Body of a robot gripper, 100 a year. Heights run from its robot-side rim; angles are about its axis.

- Robot plate: spigot 55 h7 × 3; M4 × 60 screws on a 48 mm circle at 0, 90, 180°; 4 mm dowel at radius 24.5, 105°.
- Air cylinder, inserted from below: 39 wide, from 19.5 behind the axis to 23 toward 270°, corners R10.5, heights 3 to 52. On top, a 19.97 boss rises 3.5, then an 18 mm flange 1 more; a 10 mm rod passes through. Two M5 × 14 screws at (±12.75, −12.75) enter it by 8.
- Two air fittings, 13.9 across, at heights 16 and 37, toward 270°.
- Fingers at 270, 30, 150°: 4 mm pivots at radii 25.5 and 42, height 75.5. Forks have 5.2 gaps, are 9.9 thick with R6.5 ends, and lean 26° out to 9° in. Pivot loads reach 593 N.
- A hub of radius 16 moves above height 67.

Indoors, coolant mist; light weight matters.

Six pivots, the cylinder and the robot's plate must stay true to each other, so I make body and brackets in one piece. At 100 a year, bar stock beats a casting that would need the same faces machined. It is 6061-T6, turned to profile, pocketed from below, milled down to three brackets and anodised.

The body is 60 mm across. A 55 H7 recess 2.5 deep seats on the top of the spigot, and a 4 H7 hole takes the dowel. The cylinder's pocket has 0.5 mm play all round, because a 20 mm pilot does the centring. It leaves 1.75 mm beside the long M4 holes. The deck is 6 mm thick, which gives the M5 × 14 screws their 8 mm of thread. A 15 mm slot clears the fittings.

Each bracket is 12 mm thick up to height 68, 1 mm below the bars' round ends. Above that, a 5 mm tongue enters the forks. At 593 N the pin bears on it with 593 / (4 × 5) = 30 MPa.

The model, in CadQuery:

```python
"""Housing."""

import math
import cadquery as cq

FINGERS = 3
PORT_AZIMUTH = 270
PIVOT_R, PIVOT_Z, PIVOT_SPAN = 25.5, 75.5, 16.5
PIVOT_D = 4
TONGUE_T = 5
BREAK = 0.3
LEAD_IN = 0.5
HOUSING_D, DECK_Z = 60, 58
ARM_T, SHOULDER_Z, ARM_SLOPE = 12, 68, 45
ARM_ROOT_R = 5.5  # the cutter's corner under each bracket
LUG_R, BOWL_R, BOWL_FOOT_R = 6.5, 14, 9
ROD_HOLE_D = 12
SLOT_W, SLOT_TOP = 15, 45.5
POCKET_PLAY, POCKET_TOP = 0.5, 52
PILOT_D, PILOT_DEPTH = 20, 4.8
MOUNT_PCD, MOUNT_ANGLES, M4_CLEAR, M4_CBORE = 48, (0, 90, 180), 4.5, 8  # ISO 273 holes for three ISO 4762 M4x60 into the robot's adapter plate
REGISTER_D, REGISTER_DEPTH = 55, 2.5  # H7 recess; its floor seats on the adapter plate's h7 spigot, which is 3 high
DOWEL_D, DOWEL_DEPTH, DOWEL_R, DOWEL_ANGLE = 4, 6, 24.5, 105  # H7 hole for the adapter plate's ISO 8734 dowel
SPARE_X, SPARE_Y, M3_CLEAR, M3_CBORE, M5_CLEAR = 16.5, -6.5, 3.4, 6.5, 5.8
M4_CBORE_DEPTH, M3_CBORE_DEPTH = 4.5, 3.5
BARREL_W = 39
BARREL_R = 10.5
BOLT_SQUARE = 25.5
PORT_FACE = 23
AZIMUTHS = [(PORT_AZIMUTH + k * 360 / FINGERS) % 360 for k in range(FINGERS)]
DECK_BOLTS = [(side * BOLT_SQUARE / 2, -BOLT_SQUARE / 2) for side in (-1, 1)]
MOUNTS = [(MOUNT_PCD / 2 * math.cos(math.radians(a)), MOUNT_PCD / 2 * math.sin(math.radians(a))) for a in MOUNT_ANGLES]
DOWEL = (DOWEL_R * math.cos(math.radians(DOWEL_ANGLE)), DOWEL_R * math.sin(math.radians(DOWEL_ANGLE)))
SPARES = [(-SPARE_X, SPARE_Y), (SPARE_X, SPARE_Y)]


def polar(centre, radius, angle):
    return (centre[0] + radius * math.cos(math.radians(angle)), centre[1] + radius * math.sin(math.radians(angle)))


PIVOTS = [(PIVOT_R, PIVOT_Z), (PIVOT_R + PIVOT_SPAN, PIVOT_Z)]
CONE_TOP = polar(PIVOTS[1], LUG_R, ARM_SLOPE - 90)
CONE_Z = CONE_TOP[1] - (CONE_TOP[0] - HOUSING_D / 2) * math.tan(math.radians(ARM_SLOPE))
RIM_Z, RIM_IN, RIM_OUT = PIVOT_Z + LUG_R, PIVOT_R - LUG_R, PIVOT_R + PIVOT_SPAN + LUG_R
BOWL_TOP_Z = DECK_Z + math.sqrt(BOWL_R**2 - (BOWL_R - RIM_IN + BOWL_FOOT_R) ** 2)


def turned(points):
    """A half section (radius, height), revolved about Z."""
    return cq.Workplane("XZ").polyline(points).close().revolve(360, (0, 0, 0), (0, 1, 0))


def cylinder(radius, height):
    """A cylinder standing on XY, with its seam toward the ports."""
    return cq.Workplane("XY").circle(radius).extrude(height).rotate((0, 0, 0), (0, 0, 1), PORT_AZIMUTH)


def with_arms(body, thickness, height, cut=False):
    """The body with the three radial arms added or cut away."""
    arm = cq.Workplane("XY").box(RIM_OUT + 2, thickness, height, centered=(False, True, False))
    for azimuth in AZIMUTHS:
        tool = arm.rotate((0, 0, 0), (0, 0, 1), azimuth)
        body = body.cut(tool) if cut else body.union(tool)
    return body


def housing_plan():
    """The body's circle with the three brackets, seen from above."""
    return (
        with_arms(cylinder(HOUSING_D / 2, RIM_Z + 1), ARM_T, RIM_Z + 1)
        .edges("|Z")
        .filter(lambda e: math.hypot(e.Center().x, e.Center().y) < HOUSING_D / 2 + 1)
        .fillet(ARM_ROOT_R)
    )


cone_foot = polar((HOUSING_D / 2, CONE_Z), -2, ARM_SLOPE)
housing = (
    cq.Workplane("XZ")
    .moveTo(0, DECK_Z)
    .lineTo(0, cone_foot[1])
    .lineTo(*cone_foot)
    .lineTo(*CONE_TOP)
    .tangentArcPoint((PIVOT_R + PIVOT_SPAN, RIM_Z), relative=False)
    .lineTo(PIVOT_R, RIM_Z)
    .tangentArcPoint((RIM_IN, PIVOT_Z), relative=False)
    .lineTo(RIM_IN, BOWL_TOP_Z)
    .tangentArcPoint((BOWL_FOOT_R, DECK_Z), relative=False)
    .close()
    .revolve(360, (0, 0, 0), (0, 1, 0))
)

# Three sectors come away and leave the brackets, each with a tongue above its shoulders
for level, thickness in ((DECK_Z, ARM_T), (SHOULDER_Z, TONGUE_T)):
    sectors = with_arms(cylinder(RIM_OUT + 4, RIM_Z), thickness, RIM_Z, cut=True)
    housing = housing.cut(sectors.translate((0, 0, level)))
housing = housing.intersect(housing_plan())
housing = housing.union(cylinder(HOUSING_D / 2, DECK_Z))
housing = housing.faces("<Z").edges().chamfer(LEAD_IN)

# The register centres the gripper on the robot, and the dowel hole clocks it
housing = housing.cut(
    turned([(0, 0), (REGISTER_D / 2 + LEAD_IN, 0), (REGISTER_D / 2, LEAD_IN), (REGISTER_D / 2, REGISTER_DEPTH), (0, REGISTER_DEPTH)])
)
housing = housing.cut(cq.Workplane("XY", origin=(*DOWEL, REGISTER_DEPTH)).circle(DOWEL_D / 2).extrude(DOWEL_DEPTH))

# Pocket for the cylinder, with the slot for its fittings and the pilot for its boss
pocket = (
    cq.Workplane("XY")
    .box(BARREL_W + 2 * POCKET_PLAY, BARREL_W / 2 + PORT_FACE + 2 * POCKET_PLAY, POCKET_TOP, centered=(True, False, False))
    .edges("|Z")
    .fillet(BARREL_R + POCKET_PLAY)
    .translate((0, -PORT_FACE - POCKET_PLAY, 0))
)
housing = (
    housing.cut(pocket)
    .edges()
    .filter(lambda e: abs(e.Center().z - REGISTER_DEPTH) < 0.01 and e.Length() < REGISTER_D)
    .chamfer(BREAK)
)
slot = cq.Workplane("XY").box(SLOT_W, HOUSING_D, SLOT_TOP, centered=(True, False, False)).translate((0, -HOUSING_D, 0))
housing = housing.cut(slot)
housing = housing.cut(
    turned([(0, POCKET_TOP), (PILOT_D / 2 + LEAD_IN, POCKET_TOP), (PILOT_D / 2, POCKET_TOP + LEAD_IN), (PILOT_D / 2, POCKET_TOP + PILOT_DEPTH),
            (ROD_HOLE_D / 2, POCKET_TOP + PILOT_DEPTH), (ROD_HOLE_D / 2, DECK_Z), (0, DECK_Z)])
)

# Deck holes: two for the cylinder, three for the mounting bolts, two spare
housing = (
    housing.copyWorkplane(cq.Workplane("XY", origin=(0, 0, DECK_Z)))
    .pushPoints(DECK_BOLTS)
    .hole(M5_CLEAR, DECK_Z - POCKET_TOP)
    .pushPoints(MOUNTS)
    .cboreHole(M4_CLEAR, M4_CBORE, M4_CBORE_DEPTH, DECK_Z)
    .pushPoints(SPARES)
    .cboreHole(M3_CLEAR, M3_CBORE, M3_CBORE_DEPTH, DECK_Z - POCKET_TOP)
)

# Pivot holes through the tongues
pins = cq.Workplane("XZ").pushPoints(PIVOTS).circle(PIVOT_D / 2).extrude(ARM_T / 2, both=True)
for azimuth in AZIMUTHS:
    housing = housing.cut(pins.rotate((0, 0, 0), (0, 0, 1), azimuth))
housing = (
    housing.edges("%CIRCLE")
    .filter(lambda e: abs(e.radius() - PIVOT_D / 2) < 0.01 and abs(e.Center().z - PIVOT_Z) < 0.01)
    .chamfer(BREAK)
)

result = housing
```
